Close the chassis of a robot mower against rain and hoses (IP56), and carry its floating shell. 30,000 a year. Datum: ground under the drive axle; x forward, y left, z up, mm.

Tub rim: z 165, wall outline x −150 to 312, y ±141. Just outside it runs a groove 5 × 2.8 with a 4 mm foam cord. Bosses for 3.9 mm screws: y ±153 at x −115, −50, 50, 150, 240; y ±50 at x −162, 324.

Below: the mowing head reaches z 213 within x 60 to 218, y ±63.

Above: four rubber posts, M5 studs, 20 mm across, feet at z 174, x 251 and −83, y ±126; they may lean 6 mm inward. A key panel, rising forward by 7° and seated at z 236 over x 0, has screws at x −9, y ±64 and x −122, y ±48. Its circuit board lies 6 mm above that seat, over x −118 to −29, and needs backing under its edge and its stop key.

Also: sensor boards at (248, 0) and (−122, −102), z 187; 36 mm speaker (70, 108); M16 socket (286, 0); 10 mm vent (40, −108). Two bumper stops, y ±108, arrive at x 320, z 169 to 192, with 300 N each.

The lid must seal, clear a tall mowing head and take knocks from the shell. I mould it in PP-GF30, stiff and indifferent to water, with 3 mm walls.

A flat flange squeezes the cord by 1.2 mm, and a tongue inside the tub's wall centres it. Each screw has its own ear outside the cord, braced by two ribs, so these holes do not lead indoors. The deck lies at z 198. Only a spine over the head rises to 220, and a sloping turret carries the key panel.

Each post stands in a bay sunk to z 174 and open to the side, so water runs out. Its M5 insert sits in a blind boss, again without a hole through the skin. A braced wall 6 mm inboard of each post's head ends the sideways float.

The bumper's stops meet plates on two 3 mm ribs, 13 mm high: 300 / 78 = 4 MPa. Bosses for speaker and sensors hang from the deck.

CAD program (CadQuery, mm):

```python
"""Chassis lid."""

import math
import cadquery as cq

SIDES = (-1, 1)  # right, left


def tan(degrees):
    return math.tan(math.radians(degrees))


def polar(radius, degrees):
    return radius * math.cos(math.radians(degrees)), radius * math.sin(math.radians(degrees))


def both(half):
    """An outline completed by its mirror image across v = 0."""
    return [*half, *((p[0], -p[1], *p[2:]) for p in reversed(half) if p[1])]


def rect(u0, u1, v0, v1, r=0):
    return [(u0, v0, r), (u1, v0, r), (u1, v1, r), (u0, v1, r)]


WALL = 3
CORNER_R, ROOT_R = WALL / 2, WALL / 4  # inside corners of mouldings: between walls, and at the roots of ribs and bosses
PLAY = 4.8
SMALL_PILOT = 2.3
SMALL_BOSS = 6.5
SMALL_DEPTH = 9
BOARD_T = 1.6
WELL = both([(4, 64, 12), (-21, 86, 12), (-130, 64, 14), (-139, 0, 300)])
WELL_Z = 262
WELL_SLOPE = 7
POSTS = [(x, side * y) for x, y in ((251, 126), (-83, 126)) for side in SIDES]
POST_FOOT = 174
POST_D = 20
STOOLS = [(344, side * 108) for side in SIDES]
STOOL_BACK = 9
MAGNETS = [(248, 0), (-122, -102)]
FLOAT = 15
SIDE_FLOAT = 6
TUB = both([(312, 100, 20), (276, 141, 25), (-150, 141, 30)])  # outside of the wall, at the rim
RIM_Z = 165
GROOVE_W = 5
LIP = 2.5
LID_SCREWS = [*((x, side * 153) for x in (-115, -50, 50, 150, 240) for side in SIDES), *((x, side * 50) for x in (-162, 324) for side in SIDES)]
EAR, EAR_RIB_Y, EAR_RIB_H = rect(-10, 5.5, -8.5, 8.5, 4), 6, 5  # a tab of the lid round its screw, pointing outward
DECK_Z, SPINE_Z = 198, 220
NOTCH, FENCE, FENCE_TOP = rect(-18, 16, -14.5, 44, 6), (-18, 10), 214  # the lid's bay round a post on the left, and the wall beside the post's head
SPINE = rect(-30, 224, -76, 76, 35)
HALL_BOARD_HOLES = [(0, -12), (0, 12)]
HALL_Z = 187
GROMMET_HOLE = 10
VENT = (40, -108)
SHELL_SOCKET = (286, 0)
SOCKET_THREAD = 16
SOCKET_FLAT = 7
SPEAKER = (70, 108)
SPEAKER_D = 36
SPEAKER_EARS = [polar(24, 45), polar(24, 225)]
SPEAKER_EAR_Z = 188
LID_RIBS, BUFFER_TOP, BACKING_X, BACKING_Y = (20, 120, 160, 200), 178, (-75, -30.5), (44, 62)
CONSOLE_DROP = 6.5
CONSOLE_H = 17
GASKET_GAP = 2
KEY_BOARD_Z = -11.5
KEY_BOARD = both([(-32, 80, 3), (-48, 79, 3), (-121, 63, 3)])
CONSOLE_SCREWS = [(x, side * y) for x, y in ((-12, 64), (-126, 48)) for side in SIDES]  # in the key panel's sloping frame (CONSOLE_PLANE); near the corners, where they close its gasket


def bends_of(corners):
    """Each corner's place, the directions into and out of it, and its angle."""
    spots = [cq.Vector(*c[:2]) for c in corners]
    ways = [(b - a).normalized() for a, b in zip(spots, spots[1:] + spots[:1])]
    return [(spot, a, b, math.atan2(a.cross(b).z, a.dot(b))) for spot, a, b in zip(spots, ways[-1:] + ways, ways)]


def set_in(corners, inset):
    """The corners of an outline that is set in all round."""
    bends = bends_of(corners)
    hand = math.copysign(1, sum(turn for *_, turn in bends))
    radii = [max(c[2] - inset * hand * math.copysign(1, turn), 0.4) if len(c) > 2 and c[2] else 0 for c, (*_, turn) in zip(corners, bends)]
    return [(*(spot + cq.Vector(0, 0, hand).cross(a + b) * (inset / (1 + a.dot(b)))).toTuple()[:2], r) for (spot, a, b, _), r in zip(bends, radii)]


def outline(corners, height=0, inset=0, plane=cq.Plane.XY()):
    """A sketch of straight lines and tangent arcs."""
    corners, runs = set_in(corners, inset), []
    for (*_, r), (spot, a, b, turn) in zip(corners, bends_of(corners)):
        leg = r * abs(math.tan(turn / 2))
        runs.append([spot - a * leg, spot + (b - a).normalized() * (r * (1 / math.cos(turn / 2) - 1)), spot + b * leg] if r else [spot])
    sketch = cq.Workplane(plane).workplane(offset=height).moveTo(runs[0][0].x, runs[0][0].y)
    for run, following in zip(runs, runs[1:] + runs[:1]):
        if len(run) > 1:
            sketch = sketch.threePointArc(run[1], run[2])
        sketch = sketch.lineTo(following[0].x, following[0].y)
    return cq.Face.makeFromWires(sketch.wire().val())


def ruled(*sketches):
    return cq.Solid.makeLoft([s.outerWire() for s in sketches], True)


def prism(corners, start, end, draft=0, inset=0, plane=cq.Plane.XY()):
    """An outline drawn out from start to end, narrowing on the way by the draft."""
    if not draft:
        return cq.Solid.extrudeLinear(outline(corners, start, inset, plane), plane.zDir * (end - start))
    return ruled(outline(corners, start, inset, plane), outline(corners, end, inset + abs(end - start) * tan(draft), plane))


def peg(at, d, start, end, draft=0):
    """A round boss or hole of diameter d at start, narrowing toward end by the draft."""
    base = cq.Plane(origin=(*at, start), xDir=(1, 0, 0), normal=(0, 0, math.copysign(1, end - start)))
    length = abs(end - start)
    solid = cq.Solid.makeCone(d / 2, d / 2 - length * tan(draft), length) if draft else cq.Solid.makeCylinder(d / 2, length)
    return solid.moved(cq.Location(base))


def boss(at, top, root, d):
    """A screw boss of diameter d at its seat, which thickens toward its root."""
    return peg(at, d, top, root, -0.6)


def pilot(at, d, mouth, floor):
    """The drafted hole for a thread-forming screw; d holds half way down."""
    return peg(at, d + abs(floor - mouth) * tan(0.6), mouth, floor, 0.6)


def flatted(at, d, flat, start, end):
    """A round shaft or hole with a flat toward +x, so far from its axis."""
    return peg(at, d, start, end).cut(prism(moved(rect(flat, d, -d, d), *at), start, end))


def moved(corners, du, dv):
    return [(c[0] + du, c[1] + dv, *c[2:]) for c in corners]


def turned_by(corners, degrees):
    cos, sin = polar(1, degrees)
    return [(c[0] * cos - c[1] * sin, c[0] * sin + c[1] * cos, *c[2:]) for c in corners]


def rib(a, b, foot, top, t=2.2):
    """A drafted rib from a to b, t thick at its foot."""
    a, b = cq.Vector(*a), cq.Vector(*b)
    n = cq.Vector(0, 0, t / 2).cross((b - a).normalized())
    return prism([p.toTuple()[:2] for p in (a - n, b - n, b + n, a + n)], foot, top, 0.6)


def group(shapes):
    """Several shapes on one workplane."""
    return cq.Workplane().newObject(list(shapes))


def new_edges(body, parts):
    """The edges that arose when the body was last combined with the parts."""
    known = body.end().edges().vals() + parts.edges().vals()
    return body.newObject(cq.Compound.makeCompound(body.edges().vals()).cut(*known).Edges())


def at_height(body, z):
    """The edges that lie level at z."""
    return body.edges().filter(lambda e: all(abs(e.positionAt(t).z - z) < 0.001 for t in (0, 0.5, 1)))


def inside_corners(edges):
    """Those of a body's edges at which two of its faces meet in a hollow, at 20 degrees or more."""
    body = edges.findSolid()
    normals = {e.hashCode(): [] for e in edges.vals()}
    for face in body.Faces():
        for e in face.Edges():
            if e.hashCode() in normals:
                normals[e.hashCode()].append(face.normalAt(e.positionAt(0.5)))

    def hollow(e):
        pair = normals[e.hashCode()]
        if len(pair) != 2 or pair[0].cross(pair[1]).Length < 0.34:
            return False
        # a step out of one face stays in the material behind the other only in a hollow
        return body.isInside(e.positionAt(0.5) + (pair[0] - pair[1]) * 0.01)

    return edges.filter(hollow)


CONSOLE_PLANE = cq.Plane(origin=(0, 0, WELL_Z), xDir=(1, 0, tan(WELL_SLOPE)), normal=(-tan(WELL_SLOPE), 0, 1))
SEAT_Z = RIM_Z + WALL  # top of the lid's flange
TURRET_TOP = -CONSOLE_DROP - CONSOLE_H - GASKET_GAP
LID_INSET = WALL + 0.4


def on_console(at, height):
    return CONSOLE_PLANE.toWorldCoords((*at, height)).toTuple()


def lid_skin(t):
    """Deck, the spine over the mowing unit, the turret under the console, and a bay, open to the side, for each post."""
    crest, hollow = CORNER_R + WALL - t, CORNER_R + t
    spine = cq.Workplane(obj=prism(SPINE, DECK_Z - 12, SPINE_Z - t, 3, t - 0.2)).edges(">Z").fillet(crest)
    turret = (
        cq.Workplane(obj=prism(moved(WELL, 3, 0), 245, DECK_Z - 14, -2, t - 5))
        .intersect(cq.Workplane(obj=prism(rect(-300, 100, -200, 200), TURRET_TOP - t, -200, 0, 0, CONSOLE_PLANE)))
        .faces(">Z").edges().fillet(2 - t / 6)
        .union(spine)
    )
    turret = new_edges(turret, spine).filter(lambda e: e.positionAt(0.5).z > DECK_Z - 11).fillet(CORNER_R)
    bays = [prism([(x + u, y + math.copysign(1, y) * v, r) for u, v, r in NOTCH], POST_FOOT - t, DECK_Z + 5, -1.5, -t) for x, y in POSTS]
    bays = group(cq.Workplane(obj=bay).edges("<Z").fillet(hollow).val() for bay in bays)
    skin = cq.Workplane(obj=prism(TUB, RIM_Z - 4 - t, DECK_Z - t, 1, LID_INSET + t)).edges(">Z").fillet(crest + 1)
    skin = new_edges(skin.cut(bays), bays).fillet(2.5 - t / 3)
    return new_edges(skin.union(turret), turret).fillet(CORNER_R)


def hall_screws(at):
    return moved(HALL_BOARD_HOLES, *at)


def bump_buffer(at):
    """A plate on two ribs, one float behind a stool of the bumper."""
    x, y = at[0] - STOOL_BACK - FLOAT, at[1]
    buffer = cq.Workplane(obj=prism(rect(x - WALL, x, y - 13, y + 13), RIM_Z, BUFFER_TOP, 0.6, -0.06)).union(
        group(rib((285, y + side * 9.5), (x - 1, y + side * 9.5), RIM_Z, BUFFER_TOP, WALL) for side in SIDES)
    )
    return inside_corners(buffer.edges()).fillet(CORNER_R).val()


def at_ear(corners, at):
    """An outline at a lid screw, with u pointing outward."""
    x, y = at
    return moved(turned_by(corners, math.copysign(90, y) if abs(y) > TUB[1][1] else 90 - math.copysign(90, x)), x, y)


def fence(at):
    """A braced wall, one float inboard of a post's head."""
    x, side = at[0], math.copysign(1, at[1])
    y = at[1] - side * (POST_D / 2 + SIDE_FLOAT + WALL / 2)
    wall = cq.Workplane(obj=rib((x + FENCE[0], y), (x + FENCE[1], y), DECK_Z - 2, FENCE_TOP, WALL)).union(
        group(rib((x + u, y), (x + u, y - side * 10), DECK_Z - 2, FENCE_TOP - 2) for u in (-9, 2))
    )
    return inside_corners(wall.edges().filter(lambda e: e.Length() > 5)).fillet(1).val()


hall_bosses = [at for sensor in MAGNETS for at in hall_screws(sensor)]
board_back = KEY_BOARD_Z - BOARD_T - CONSOLE_DROP
board_edge = [(*on_console((x, y), board_back)[:2], r) for x, y, r in KEY_BOARD]
backing = (
    cq.Workplane(obj=prism(board_edge, 241, 215, -0.6, 0.5))
    .cut(cq.Workplane(obj=prism(board_edge, 241, 215, 0.6, 2.1)))
    .cut(cq.Workplane(obj=prism(rect(-40, -20, -50, -26), 215, 245, -1)))  # the rain sensor's wires pass here
    .union(group(rib((BACKING_X[0], y), (BACKING_X[1], y), SPINE_Z, 245, 2.6) for y in BACKING_Y))
    .intersect(cq.Workplane(obj=prism(rect(-300, 100, -200, 200), board_back - 0.1, -200, 0, 0, CONSOLE_PLANE)))
)

# a flange for the seal, and a tongue that centres the lid in the tub
lid = lid_skin(0).cut(cq.Workplane(obj=prism(rect(-300, 400, -200, 200), RIM_Z, RIM_Z - 5)))
flange = cq.Workplane(obj=prism(TUB, RIM_Z, SEAT_Z, 0, -GROOVE_W - LIP))
lid = new_edges(lid.union(flange), flange).edges(">Z").fillet(CORNER_R)
lid = lid.union(cq.Workplane(obj=prism(TUB, RIM_Z, RIM_Z - 4, 8, LID_INSET + 0.1)))
lid = inside_corners(at_height(lid, RIM_Z)).fillet(CORNER_R)
# ribs that back the key board under its seal and under the stop key
lid = new_edges(lid.union(backing), backing).fillet(ROOT_R)
# a tab for each screw, braced against the wall by a rib on each side of the head
ears = group(prism(at_ear(EAR, at), RIM_Z, SEAT_Z) for at in LID_SCREWS)
lid = inside_corners(new_edges(lid.union(ears), ears)).fillet(CORNER_R)
ear_ribs = group(rib(*at_ear([(-17, side * EAR_RIB_Y), (0.5, side * EAR_RIB_Y)], at), SEAT_Z - 1, SEAT_Z + EAR_RIB_H) for at in LID_SCREWS for side in SIDES)
lid = new_edges(lid.union(ear_ribs), ear_ribs).fillet(ROOT_R)
# the buffers that the bumper strikes
lid = lid.union(group(bump_buffer(at) for at in STOOLS))
lid = lid.cut(lid_skin(WALL))
lid = lid.cut(group(peg(at, PLAY, RIM_Z, SEAT_Z) for at in LID_SCREWS))
deck_ribs = group(rib((x, side * 80), (x, side * 135), DECK_Z - 2, DECK_Z - 11) for x in LID_RIBS for side in SIDES)
lid = new_edges(lid.union(deck_ribs), deck_ribs).fillet(ROOT_R)
# blind insert bosses for the shell's posts, and the walls that end the shell's float sideways
post_bosses = group(peg(at, 12, POST_FOOT - 1, POST_FOOT - 13, 0.6) for at in POSTS)
lid = new_edges(lid.union(post_bosses), post_bosses).fillet(ROOT_R)
lid = lid.union(group(fence(at) for at in POSTS))
lid = inside_corners(at_height(lid, DECK_Z).filter(lambda e: e.Length() > WALL)).fillet(ROOT_R)
lid = lid.cut(group(peg(at, 6, POST_FOOT, POST_FOOT - 6).fuse(peg(at, 6, POST_FOOT - 6, POST_FOOT - 10.5, 0.6)) for at in POSTS))
# the speaker's seat and grille
lid = (
    lid.union(cq.Workplane(obj=peg(SPEAKER, SPEAKER_D + 4.4, DECK_Z - WALL - 3, DECK_Z - 1, -0.6)))
    .union(group(boss(at, SPEAKER_EAR_Z, DECK_Z - 1, SMALL_BOSS) for at in moved(SPEAKER_EARS, *SPEAKER)))
    .cut(group(pilot(at, SMALL_PILOT, SPEAKER_EAR_Z, SPEAKER_EAR_Z + 8.6) for at in moved(SPEAKER_EARS, *SPEAKER)))
    .cut(cq.Workplane(obj=peg(SPEAKER, SPEAKER_D + 0.4, DECK_Z - WALL, DECK_Z - WALL - 3)))
    .cut(group(peg(at, 5, DECK_Z - WALL, DECK_Z) for at in moved([(0, 0), *(polar(9, 60 * k) for k in range(6))], *SPEAKER)))
)
sensor_bosses = group(boss(at, HALL_Z, DECK_Z - 1, SMALL_BOSS) for at in hall_bosses)
lid = new_edges(lid.union(sensor_bosses), sensor_bosses).fillet(ROOT_R)
lid = (
    lid.cut(group(pilot(at, SMALL_PILOT, HALL_Z, HALL_Z + SMALL_DEPTH) for at in hall_bosses))
    .cut(group([peg(VENT, GROMMET_HOLE, DECK_Z - WALL, DECK_Z), flatted(SHELL_SOCKET, SOCKET_THREAD + 0.3, SOCKET_FLAT + 0.15, DECK_Z - WALL, DECK_Z)]))
    .cut(group(peg(on_console(at, TURRET_TOP - WALL / 2)[:2], 5, 205, 250) for at in CONSOLE_SCREWS))
    .cut(cq.Workplane(obj=prism(rect(-100, -45, -40, 40, 8), 205, 250)))
)

result = lid
```
